An electrical box inside a fire robot is opened for service and must keep out spray and dripping water when shut. Design the seal between its rim and its flat lid.

- The rim's long sides are flat from 82 to 99 mm either side of the middle.
- Its short sides are only the edges of 4 mm plates, from 126 to 130 mm either side of the middle.
- At each corner a seam weld, dressed flush, fills the 4 mm between the plate's end and the flat of the long side.
- The lid is 198 × 268 mm with 5 mm corners.
- Six M4 screws sit at 90.5 mm either side, at the middle and 118 mm to each end. An 8 mm spacer round each stops the lid 2 mm above the rim.
- The lid is thin sheet, so closing force should be low.
- 60 sets a year.

With the lid stopped at 2 mm, the seal's free thickness decides how hard it presses. A 3 mm sheet is squeezed by a third, enough to follow small unevenness in a folded and welded rim. The lid bows a little between screws, most on the short sides, where they are 181 mm apart. Soft foam squeezed by a third presses with up to about 50 kPa, or 0.2 N per mm of the 4 mm edge, and lifts the middle of a 2 mm aluminium lid by 0.3 to 0.5 mm. At least 0.5 mm of squeeze is left there, which still shuts out spray.

Closed-cell EPDM foam suits this: it is soft, and water cannot soak through it. It is cut flat from sheet in one piece, so there is no joint to leak.

The outline matches the lid. On the short sides the band is 12 mm wide, from 122 to 134 mm, so the narrow plate edge presses near its middle even if the lid is slightly off. On the long sides it is 23 mm wide. The six holes are 8 mm and fit round the spacers, which also locate the gasket.

Inside each hole, 4.5 mm of foam still lies on the flat rim, so the screws stay outside the seal. The opening is 152 × 244 mm with 3 mm corners.

The model, in build123d:

```python
"""Box gasket."""

from build123d import *

SIDES = {-1: "right", 1: "left"}
CLEAR = {3: 3.4, 4: 4.5, 5: 5.5, 6: 6.6, 8: 9, 10: 11, 12: 12.5}  # clearance hole of each thread
sheet_t = 2
box_half = 80
box_l = 260
box_lip = 19
lid_screws = [(s * (box_half + 10.5), y) for s in SIDES for y in (-118, 0, 118)]
lid_over = 4
gasket_t = 3
gasket_w = 12
lid_spacer_d = 8


def lid_outline():
    with BuildSketch() as outline:
        RectangleRounded(2 * (box_half + box_lip), box_l + 2 * lid_over, 5)
        with Locations(*lid_screws):
            Circle(CLEAR[4] / 2, mode=Mode.SUBTRACT)
    return outline.sketch


with BuildPart() as gasket:
    with BuildSketch():
        add(lid_outline())
        with Locations(*lid_screws):
            Circle(lid_spacer_d / 2, mode=Mode.SUBTRACT)
        RectangleRounded(2 * (box_half - 2 * sheet_t), box_l + 2 * (lid_over - gasket_w), 3, mode=Mode.SUBTRACT)
    extrude(amount=gasket_t)

result = gasket.part
```
